- Leads three motor cables through the wall of a cup-shaped housing, keeps them off the metal edge and keeps splashes out.
- Datum: the motor's axis, and the housing's underside for heights.
- Cables: 1.9 across, side by side at 3.1 pitch, leaving radially at height 4.6. Inside the wall they swing sideways by 65°, some to each side.
- Wall: outer face a cone, 26 from the axis at height 0 and 30.1 at height 9. Inner face 28.9 from the axis at height 9, sloping inward at 30° from the axis, down to a floor at 1.8.
- Opening: 10.6 wide, 4.8 high, centred at 4.6, and open to the rim through a notch 9.6 wide. The boot enters from above, already on its cables.
- A rotor turns 0.5 above the rim. Nothing may stand out beyond 42 from the axis.
- The winding and cables beside it may reach 180 °C; outdoors. 3,000 a year.

Silicone stands the winding's heat and stretches enough to snap in. The wall lies in a groove between an outer head, up to 11.9 wide, and an inner flange 14.4 wide and 1.2 thick along the cables. The plug between them is 0.15 larger than the opening on each side, and the notch's two 0.5 lips hold it down. The flange stops at height 8.6, below the rim and the rotor.

Three 1.7 holes grip the 1.9 cables. Behind them a slit 9.9 wide and 2.2 high lets the cables swing aside without being bent over an edge. Outside, the nose tapers in steps to 9.4 x 3.8 at 36.5 from the axis, so that it bends more easily toward its end and spreads the cables' flexing. A fine bead runs round it at 32.5.

The mould opens along the cables and parts behind the groove. The soft head strips out of it, and the core carries the slit's blade and the three pins.

CAD program (build123d, mm):

```python
"""Boot. x is the distance from the shaft; the leads lie in z = 0."""

from math import radians, tan
from build123d import *

EDGE = 0.3  # broken edges and small lead-ins
FACE_D = 52
BASE_H = 9
RIM_D, RIM_BORE = 60.2, 57.8
FLOOR_T = 1.8
CUP_SLOPE = 30
SLOT_W = 4.8
SLOT_Z = 4.6
SLOT_FLOOR = 21
WINDOW_W, NOTCH_W = 10.6, 9.6  # the boot's window opens to the rim by a narrower notch, whose lips hold the boot down
LEAD_PITCH = 3.1
BOOT_NOSE = [((26, 11.6, 5.8), (28.3, 11.6, 5.8)), ((28.3, 11.4, 5.3), (32.5, 11.2, 5.1)), ((32.5, 11, 4.6), (36.5, 9.4, 3.8))]
BOOT_R, BOOT_END = 1.2, BOOT_NOSE[-1][1][0]
BEAD_H, BEAD_W = 0.15, 0.4  # a fine bead runs round the end of the first two steps
GRIP_D, PLUG_TIGHT, PLUG_R = 1.7, 0.15, 0.6  # the holes grip the leads, and the plug is this much a side larger than its window
MOUTH_X, MOUTH_W, MOUTH_H = 27.6, 9.9, 2.2  # a slit behind the three holes lets the leads swing aside
APRON_W, APRON_T, APRON_Z = 14.4, 1.2, 8.6  # a flange inside the wall, from the floor up to this height: the wall lies in a groove between it and the head


def cup_room(inset=0):
    """The cone inside the wall of the base, from the mounting face up to the rim."""
    rim = RIM_BORE / 2 - inset
    return Solid.make_cone(rim - BASE_H * tan(radians(CUP_SLOPE)), rim, BASE_H, Plane(origin=(0, 0, 0), x_dir=(-1, 0, 0), z_dir=(0, 0, 1)))


def base_flank():
    """The cone of the base, on which the boot's head seats."""
    return Solid.make_cone(FACE_D / 2, RIM_D / 2, BASE_H, Plane(origin=(0, 0, -SLOT_Z), x_dir=(-1, 0, 0), z_dir=(0, 0, 1)))


def boot_mouth():
    return Pos(SLOT_FLOOR, 0) * Box(MOUTH_X - SLOT_FLOOR, MOUTH_W, MOUTH_H, align=(Align.MIN, Align.CENTER, Align.CENTER), mode=Mode.PRIVATE)


mouth, wall, behind = boot_mouth(), Pos(0, 0, -SLOT_Z) * cup_room(), Pos(0, 0, -SLOT_Z) * cup_room(APRON_T)
with BuildPart() as apron:
    with Locations((SLOT_FLOOR, 0, FLOOR_T - SLOT_Z)):
        Box(RIM_D / 2 - SLOT_FLOOR, APRON_W, APRON_Z - FLOOR_T, align=(Align.MIN, Align.CENTER, Align.MIN))
    add(wall, mode=Mode.INTERSECT)
with BuildPart() as plug:
    with BuildSketch(Plane.YZ.offset(SLOT_FLOOR)):
        RectangleRounded(WINDOW_W + 2 * PLUG_TIGHT, SLOT_W + 2 * PLUG_TIGHT, PLUG_R)
        Rectangle(NOTCH_W, APRON_Z - SLOT_Z, align=(Align.CENTER, Align.MIN))
    extrude(amount=RIM_D / 2 - SLOT_FLOOR)
    add(base_flank(), mode=Mode.INTERSECT)
with BuildPart() as boot:
    for step in BOOT_NOSE:
        for x, width, thickness in step:
            with BuildSketch(Plane.YZ.offset(x)):
                RectangleRounded(width, thickness, BOOT_R)
        loft(ruled=True)
    for _, (x, width, thickness) in BOOT_NOSE[:-1]:
        with BuildSketch(Plane.YZ.offset(x)):
            RectangleRounded(width + 2 * BEAD_H, thickness + 2 * BEAD_H, BOOT_R + BEAD_H)
        extrude(amount=-BEAD_W)
    add(base_flank(), mode=Mode.SUBTRACT)
    add([plug.part, apron.part])
    add([behind, mouth], mode=Mode.SUBTRACT)
    with Locations(Plane.YZ.offset(BOOT_END)), GridLocations(LEAD_PITCH, 0, 3, 1):
        CounterSinkHole(GRIP_D / 2, GRIP_D / 2 + EDGE, BOOT_END - SLOT_FLOOR, 90)

result = boot.part
```
